- Beam that presses a flat mop to the floor and lifts it; one per robot, 1,500 a year.
- Datum: middle of its top face, 23 above the floor when mopping.
- Above: lift bridge fixed at 27 either side, two 10 mm guide rods (M5 in their ends) at 135 either side, and a spring's M5 peg in the middle.
- Below: a steel mop plate of 290 × 80 hangs with its top 15 under the datum, on two magnets, 10 across and 3 thick, at 90 either side. Its four flared lugs stand up round the beam's sides and ends, centre it there and take the floor's drag.
- All screws must be reachable from below.
- The lift pulls with up to 300 N, should the guide rods jam.
- Wet floors and detergent.

Fifteen millimetres of height and a flat face above and below call for a closed box. I saw 290 mm from 80 × 15 section in 6063, with 2 mm walls, and anodise it.

If both guide rods jam, each half bends by 150 N × (135 − 27) mm = 16,200 N mm. The full box has a section modulus of about 1,880 mm³, so as a beam it sees some 9 MPa; the holes raise that a little. The top wall sees far more, for each rod presses with 150 N on its middle, between side walls 76 mm apart. Near the open end some 35 mm of its length carries this, less the 5.5 mm hole. Taken as resting on the side walls, that strip bends by 150 N × 76 mm / 4 = 2,850 N mm, on 29.5 × 2² / 6 = 19.7 mm³: about 145 MPa. 6063 in T6 temper yields at 170 MPa or more, so it holds, but the section must be T6. A flat bar thick enough for the height would be far heavier.

The screws clamp only the top wall. Each has a larger hole under it in the bottom wall: 11 mm for the driver, and 14 mm in the middle for a socket on the peg's nut. The magnets are set in 10.1 mm holes, flush with the underside, where they touch the steel plate directly.

CAD program (FreeCAD, mm):

```python
"""Mop carrier."""

import FreeCAD as App
import Part
from FreeCAD import Vector

PLATE_Z, PLATE_T = 159, 4
PLATE_TOP = PLATE_Z + PLATE_T
MODULE_TOP = 81
MOP_TOP = 23
BRIDGE_SCREW = 27
MOP_ACTUATOR = (55, 66, (-5, 30))
LIFTS = {"sweep": (-40, 41, MODULE_TOP, PLATE_TOP), "mop": (85, 135, MOP_TOP, PLATE_Z - MOP_ACTUATOR[0]), "scrub": (177, 62, MODULE_TOP, PLATE_TOP), "squeegee": (261, 105, MODULE_TOP, PLATE_TOP)}
MOP = (290, 80, 15)
MOP_MAGNET_X = 90
Z = Vector(0, 0, 1)
SIDES = (-1, 1)


def rod(d, at, way, length):
    """A cylinder from a point along a way."""
    return Part.makeCylinder(d / 2, length, Vector(*at), way)


def block(x0, x1, y0, y1, z0, z1):
    return Part.makeBox(x1 - x0, y1 - y0, z1 - z0, Vector(x0, y0, z0))


def holes(shape, d, places, way, length):
    return shape.cut([rod(d, at, way, length) for at in places])


MAGNET_D = 10

length, w, h = MOP
x = LIFTS["mop"][1]
carrier = block(-length / 2, length / 2, -w / 2, w / 2, -h, 0)
carrier = carrier.makeFillet(1, [e for e in carrier.Edges if abs(e.BoundBox.XLength - length) < 0.01])
carrier = carrier.cut(block(-length, length, 2 - w / 2, w / 2 - 2, 2 - h, -2))
carrier = holes(carrier, 4.5, [(s * BRIDGE_SCREW, 0, 0) for s in SIDES], -Z, 2)
carrier = holes(carrier, 5.5, [(u, 0, 0) for u in (-x, 0, x)], -Z, 2)
carrier = holes(carrier, 14, [(0, 0, -h)], Z, 2)  # for a socket spanner
carrier = holes(carrier, 11, [(s * u, 0, -h) for s in SIDES for u in (x, BRIDGE_SCREW)], Z, 2)
carrier = holes(carrier, MAGNET_D + 0.1, [(s * MOP_MAGNET_X, 0, -h) for s in SIDES], Z, 2)

result = carrier
Part.show(result)
```
